- Earth contact and bayonet for a BA9s bulb, and the catch that holds the lamp holder in a gauge's case. It comes out by hand, bulb and all.
- Datum: its foot, on an insulating disc with a Ø9.4 boss, 1.6 high.
- Bulb: cap Ø9.25 at most; two opposite Ø1.6 pins, centres at 12.8 when fitted, pushed upwards with 4.4 N.
- A Ø9.1 guide slides inside, below the bulb.
- Insulating tube round it: bore 11.4 at the foot, 11.0 at its rim at 19.6. Two opposite keys, 2.6 wide, reach in to radius 4.8 from 18.1 to 19.6 and must hold the shell down.
- Case floor: 19.6 to 20.4, with a plain Ø10.9 hole.
- A circuit board lies at 23.4.
- 50,000 a year.

It must be a spring, a conductor and a bayonet at once, so I curl it from 0.5 mm phosphor bronze, with slots and notches punched in the flat.

The bore is 9.8, and a 20° seam stays open. A bead near the top stands 0.3 proud, at Ø11.4, and snaps behind the floor. Passing the Ø10.9 hole closes the bore to 9.3, still over the largest bulb cap. That takes 1.6 mm of the seam's 1.7. The bead's 25° flank meets the hole's edge with 0.1 a side of squeeze, so the holder sits without play and still pulls out by hand.

The bayonet slots are 1.9 wide for 1.6 pins. They turn 45° and end in hooks 1 mm high, whose tops lie at 13.6, where the sprung pins bear.

Two 48° notches from 18.1 upwards take the keys and leave room for the shell to close. The bead is pressed out after the tube is on, gauged from the tube's rim.

The part in CadQuery (millimetres):

```python
"""Socket shell. Its bead is pressed out once the tube is on, gauged from the tube's rim."""

from math import radians, tan
import cadquery as cq

CASE_T = 0.8
TUBE_H = 19.6
BULLET_L = 12
GUIDE_T = 0.8
SHELL_BORE, SHELL_T, SHELL_H, SHELL_SEAM = 9.8, 0.5, 22.2, 20  # free, with the seam in degrees
KEY_H = 1.5
KEY_NOTCH = 48
SLOT_W, SLOT_TURN, HOOK_H = 1.9, 45, 1  # BA9s bayonet
BEAD_H, BEAD_RAMP, BEAD_TOP, BEAD_PRESS = 0.3, 25, 0.5, 0.1  # snaps behind the floor, and its flank presses on the hole's edge
LAMP_HOLE = 10.9  # closes the shell to 9.3 as the bead passes, over a BA9s cap of 9.25 at most
SPRING_L = 4.5
SEAT_T = 0.6
BULB_PIN_D = 1.6
BULB_PIN_Z = 4.7
FLOOR = 30
TUBE_Z = FLOOR - TUBE_H
SPRING_Z = BULLET_L + SEAT_T
CONTACT_Z = SPRING_Z + SPRING_L + GUIDE_T
BULB_Z = CONTACT_Z + SEAT_T
SHELL_D = SHELL_BORE + 2 * SHELL_T
SLOT_Z = BULB_Z + BULB_PIN_Z + BULB_PIN_D / 2 - SLOT_W / 2 - HOOK_H - TUBE_Z  # so that the bulb's pins bear in the hooks
HOOKS = [90 - SLOT_TURN / 2, 270 - SLOT_TURN / 2]


def beaded(inset):
    """The round solid within the shell's outer line, or this far inside it."""
    r, slope = SHELL_D / 2 - inset, tan(radians(BEAD_RAMP))
    foot, run = TUBE_H + CASE_T - (LAMP_HOLE / 2 + BEAD_PRESS - SHELL_D / 2) / slope, BEAD_H / slope
    bend = tan(radians(BEAD_RAMP / 2))
    low, high = foot + inset * bend, foot + 2 * run + BEAD_TOP - inset * bend
    points = [cq.Vector(x, z) for x, z in [(r, 0), (r, low), (r + BEAD_H, low + run),
                                           (r + BEAD_H, high - run), (r, high), (r, SHELL_H)]]
    radii = [0.5 + inset, 0.8 - inset, 0.8 - inset, 0.5 + inset]

    profile = cq.Workplane("XZ").lineTo(r, 0)
    for before, corner, after, radius in zip(points, points[1:], points[2:], radii):
        start = corner + (before - corner).normalized() * (radius * bend)
        end = corner + (after - corner).normalized() * (radius * bend)
        profile = profile.lineTo(start.x, start.y).tangentArcPoint((end.x, end.y), relative=False)
    return profile.lineTo(r, SHELL_H).lineTo(0, SHELL_H).close().revolve()


def wedge(start, arc, bottom, height):
    """A sector about the axis, from this angle on, that reaches past the shell."""
    return (
        cq.Workplane("XY", origin=(0, 0, bottom))
        .cylinder(height, SHELL_D, angle=arc, centered=(True, True, False))
        .rotate((0, 0, 0), (0, 0, 1), start)
    )


def socket(sleeve):
    """BA9s socket, curled from strip, at its free size; the seam at +x leaves it springy."""
    shell = sleeve.cut(wedge(-SHELL_SEAM / 2, SHELL_SEAM, 0, SHELL_H))
    for hook in HOOKS:
        for angle, top in ((hook, SLOT_Z + HOOK_H), (hook + SLOT_TURN, SHELL_H)):
            slot = (
                cq.Workplane("YZ")
                .center(0, (SLOT_Z + top) / 2)
                .slot2D(top - SLOT_Z + SLOT_W, SLOT_W, 90)
                .extrude(SHELL_D)
                .rotate((0, 0, 0), (0, 0, 1), angle)
            )
            shell = shell.cut(slot)
        shell = shell.cut(wedge(hook, SLOT_TURN, SLOT_Z - SLOT_W / 2, SLOT_W))
    for side in (0, 180):  # notches for the tube's keys
        shell = shell.cut(wedge(side - KEY_NOTCH / 2, KEY_NOTCH, TUBE_H - KEY_H, SHELL_H))
    return shell


result = socket(beaded(0).cut(beaded(SHELL_T)))
```
